A driverless warehouse vehicle rests at the rear on two swivel casters. This part joins them to the welded steel chassis and carries the battery tray.

Axes: x from the centre plane, y rearward from the wheel axle, z up from the floor.

- Casters: centred at x ±110, y 325; faces at z 88, pressing upward; each has four M8 screws from below, at ±46 in x and ±28 in y. Each wheel trails its swivel axis by 22 mm, in any direction.
- Battery tray: lies on top; four M4 screws from above at x ±108, y 295 and 345.
- Cross rib: 6 mm steel, rear face at y 236.
- Side ribs: 6 mm steel, inner faces at x ±183, ending at y 325 at this height. All ribs may be slotted to suit.
- Load: up to 3.5 kN upward from each caster.
- Room: ahead of y 395, below z 110.
- Dry indoor use; 400 a year.

Both casters and the tray need one flat seat, so a single plate does the job: 10 mm S355, laser cut, tapped, and welded to the ribs.

Each caster's swivel axis lies 73 mm inboard of a side rib, and with its wheel trailing inward it pushes 95 mm inboard. Taken as a beam between those ribs alone, the plate sees at most 3,500 x 95 = 333 N m. Across a row of M8 holes about 120 mm of width is left, 2,000 mm³, so the stress is 166 MPa, under half of the steel's yield strength of 355 MPa. The 10 mm also gives the M8 screws over one diameter of thread, so no nuts are needed under the battery.

Two 30 mm tabs at x ±115 enter the cross rib. At the sides, ears from y 290.3 to 325 widen the plate from ±183 to ±189 and fill slots in the side ribs. If those slots are open to the rear, the plate slides in from behind and locates itself for welding. Behind the ribs it tapers to ±167 at y 372, which leaves 19 mm behind the last caster screws.

The part in CadQuery (millimetres):

```python
"""Caster bridge. Its underside is at z = 0 here, which is 88 above the floor; x and y are the vehicle's."""

import cadquery as cq

RIB_X = 183
RIB_T = 6
CROSS_Y = 230
RIB_OUT, CROSS_OUT = RIB_X + RIB_T, CROSS_Y + RIB_T
CASTER_X = 110
CASTER_Y = 325
CASTER_BOLTS = (46, 28)
BRIDGE_T = 10
BRIDGE_END = 372
TAB_L = 30
TAB_PLAY = 0.3
CROSS_TABS = (-115, 115)
EAR_Y = 290
BATTERY_Y = 320
TRAY_BOLTS = (108, 25)


def four(x, y, about=(0, 0)):
    return [(about[0] + i * x, about[1] + j * y) for j in (-1, 1) for i in (-1, 1)]


half = [(RIB_X, CROSS_OUT), (RIB_X, EAR_Y + TAB_PLAY), (RIB_OUT, EAR_Y + TAB_PLAY), (RIB_OUT, CASTER_Y), (RIB_X - 16, BRIDGE_END)]

tabs = (
    cq.Workplane("XY")
    .pushPoints([(x, CROSS_OUT) for x in CROSS_TABS])
    .rect(TAB_L, 2 * RIB_T)
    .extrude(BRIDGE_T)
)

bridge = (
    cq.Workplane("XY")
    .polyline(half + [(-x, y) for x, y in half[::-1]])
    .close()
    .extrude(BRIDGE_T)
    .union(tabs)
    .faces(">Z")
    .workplane(origin=(0, 0, 0))
    .pushPoints(four(*TRAY_BOLTS, (0, BATTERY_Y)))
    .hole(4)
    .pushPoints([p for x in (-CASTER_X, CASTER_X) for p in four(*CASTER_BOLTS, (x, CASTER_Y))])
    .hole(8)
)

result = bridge
```
